A client's neck rests for a quarter of an hour on the rear rim of a plastic head bath, pressing with up to 200 N, and needs a soft support that a stylist can pull off and disinfect. Taking the rim's top plane and the seat's rear edge as datum, the seat is 236 mm wide, 3 mm thick and 33 mm from front to rear in the middle, where it ends at the bath's curved inner wall; along the rear edge a lip 216 mm long and 2.5 mm thick hangs down to 11 mm below the top. Two steel plates, 272 mm apart, limit the width, the water stands about 10 mm below the inner edge, and 2,000 are needed a year. Between the plates a 10 mm steel bar runs along the underside of the seat, its middle 14 mm in front of the rear edge, and an M8 screw reaches 11 mm in from each plate, 5 mm behind that edge and 16 mm below the top.

A flat pad would let the neck roll aside and press on a small spot. I shape a saddle of about R70, 23 mm deep, between two bolsters. It centres the neck and spreads it over some 100 mm, so the foam bears 200 / (100 × 33) = 0.06 MPa. At its lowest there are 18 mm of foam over the seat.

Self-skinning foam is moulded in one shot, and its closed skin keeps water out and wipes clean. The mould parts at the cushion's waist.

The cushion is 246 mm wide and, in the middle, 59 mm from front to rear. Its groove is 0.7 mm tight on the seat's rear edge and on the bath's inner wall. Three beads, each 22 mm long, hook under the lip. It holds without glue and pulls off by hand. The inner skirt ends 9 mm below the rim, just over the water.

The model, in FreeCAD:

```python
"""Neck cushion. Z counts up from the rim's top plane and Y toward the rear; the seat's rear edge lies at Y = 104."""

import math
import FreeCAD as App
import Part
from FreeCAD import Vector

BOWL_WALL = 3
BOWL_FULL = (2.1, 2.5)
BOWL_LIP = [(0, 135, -228, 74, -22), (-2, 134.8, -227.8, 73.8, -22), (-20, 109, -196, 71, -28)]  # height, half width, front, rear, widest place
BOWL_TUB = [BOWL_LIP[-1], (-34, 101, -184, 65, -31), (-52, 93, -155, 55, -33), (-70, 82, -116, 40, -34), (-84, 65, -88, 21, -35), (-92, 43, -69, 1, -35), (-95, 22, -54, -16, -35)]
SEAT_REAR = 104
SEAT_LIP = (216, 2.5, 11)
CUSHION_ROWS = [(0, 55, 114, 18), (20, 54, 114, 21), (40, 52, 114, 30), (62, 46, 114, 41), (85, 37, 114, 35), (105, 25, 113, 20), (117, 20, 112, 12),
                (123, 20, 110, 8)]  # x, front, rear, top: a saddle of R70 for the neck between two bolsters
CUSHION_FULL = (2.8, 3)  # below and above its waist
CUSHION_SOLE, CUSHION_WAIST, CUSHION_GRIP, CUSHION_SKIRT_Z = -17, -3, 0.7, -9  # its inner skirt ends over the water
CUSHION_BEAD_L, CUSHION_BEAD_PITCH, CUSHION_BEADS = 22, 80, 3


def tan(degrees):
    return math.tan(math.radians(degrees))


def spline(points, start, end):
    """A cubic spline through the points at the parameters 0, 1, 2..., with the given derivatives at its ends."""
    last = len(points) - 1
    poles = [points[0], points[0] + start / 3, *points[1:-1], points[-1] - end / 3, points[-1]]
    for _ in range(40):  # each sweep brings the inner poles closer to the solution
        for i in range(2, last + 1):
            before = 3 if i == 2 else 2
            after = 3 if i == last else 2
            poles[i] = (points[i - 1] * 12 - poles[i - 1] * before - poles[i + 1] * after) / (12 - before - after)
    curve = Part.BSplineCurve()
    curve.buildFromPolesMultsKnots(poles, [4] + [1] * (last - 1) + [4], [float(k) for k in range(last + 1)], False, 3)
    return curve.toShape()


def oval(z, half, front, rear, mid, fullness, lean=0):
    """A level section, widest at y = mid. fullness (front, rear): 2 is an ellipse, 3 is full. lean is the draft from that line."""
    edges = []
    for reach, power in zip((front - mid, rear - mid), fullness):
        inward = tan(lean) * abs(reach)
        turns = [k * math.pi / 400 for k in range(401)]
        rises = [math.sin(t) ** (2 / power) if 0 < k < 400 else 0 for k, t in enumerate(turns)]
        fine = [Vector((half - inward * r) * math.copysign(abs(math.cos(t)) ** (2 / power), math.cos(t)), mid + reach * r, z) for t, r in zip(turns, rises)]
        run = [0]
        for a, b in zip(fine, fine[1:]):
            run.append(run[-1] + (b - a).Length)
        points = [fine[0]]
        for k in range(1, 16):
            s = run[-1] * k / 16
            i = max(j for j in range(400) if run[j] <= s)
            points.append(fine[i] + (fine[i + 1] - fine[i]) * ((s - run[i]) / (run[i + 1] - run[i])))
        points.append(fine[-1])
        ways = [Vector(-inward, way * reach, 0).normalize() * (run[-1] / 16) for way in (1, -1)]
        edges.append(spline(points, *ways))
    return Part.Wire(edges)


def bowl_lip(wall):
    """The bowl's lip, moved inward by the wall."""
    rows = BOWL_LIP[1:] + BOWL_TUB[1:]
    moved = []
    for k, (z, *sizes, mid) in enumerate(rows[:2]):
        above, below = rows[max(k - 1, 0)], rows[k + 1]
        slopes = [abs(above[i] - below[i]) / (above[0] - below[0]) for i in (1, 2, 3)]
        lift = wall if k == 0 else wall * slopes[0] / math.hypot(1, slopes[0])
        moved.append((z + lift, *(size + way * (wall * math.hypot(1, slope) - lift * slope) for size, slope, way in zip(sizes, slopes, (-1, 1, -1))), mid))
    return Part.makeLoft([oval(*row, BOWL_FULL) for row in moved], True, True)


def cushion_groove():
    """The cushion lies flat on the bowl's seat, and grips it between an inner skirt and beads that hook under the seat's lip."""
    _, lip_t, lip_h = SEAT_LIP
    half = BOWL_LIP[0][1]
    skirt = bowl_lip(BOWL_WALL - CUSHION_GRIP).common(
        Part.makeBox(2 * half, SEAT_REAR, 5 - CUSHION_SKIRT_Z, Vector(-half, -CUSHION_GRIP, CUSHION_SKIRT_Z)))
    groove = Part.makeBox(2 * half, SEAT_REAR, 5 - CUSHION_SOLE, Vector(-half, -CUSHION_GRIP, CUSHION_SOLE - 5))
    for k in range(CUSHION_BEADS):
        x = (k - (CUSHION_BEADS - 1) / 2) * CUSHION_BEAD_PITCH
        groove = groove.cut(Part.makeBox(CUSHION_BEAD_L, lip_t, -CUSHION_SOLE,
                                         Vector(x - CUSHION_BEAD_L / 2, SEAT_REAR - lip_t, CUSHION_SOLE - lip_h)))
    return groove.cut(skirt)


rows = [(-x, *rest) for x, *rest in reversed(CUSHION_ROWS[1:])] + CUSHION_ROWS
across = App.Rotation(Vector(0, 1, 0), Vector(0, 0, 1), Vector(1, 0, 0))
sections = []
for x, front, rear, top in rows:
    sole = max(CUSHION_SOLE, 2 * CUSHION_WAIST - top)
    place = App.Placement(Vector(0, (front + rear) / 2, 0), across)
    section = oval(x, (rear - front) / 2, sole, top, CUSHION_WAIST, CUSHION_FULL, lean=2)
    sections.append(section.transformed(place.toMatrix()))
cushion = Part.makeLoft(sections, True, False, False, 8)

result = cushion.cut(cushion_groove())
Part.show(result)
```
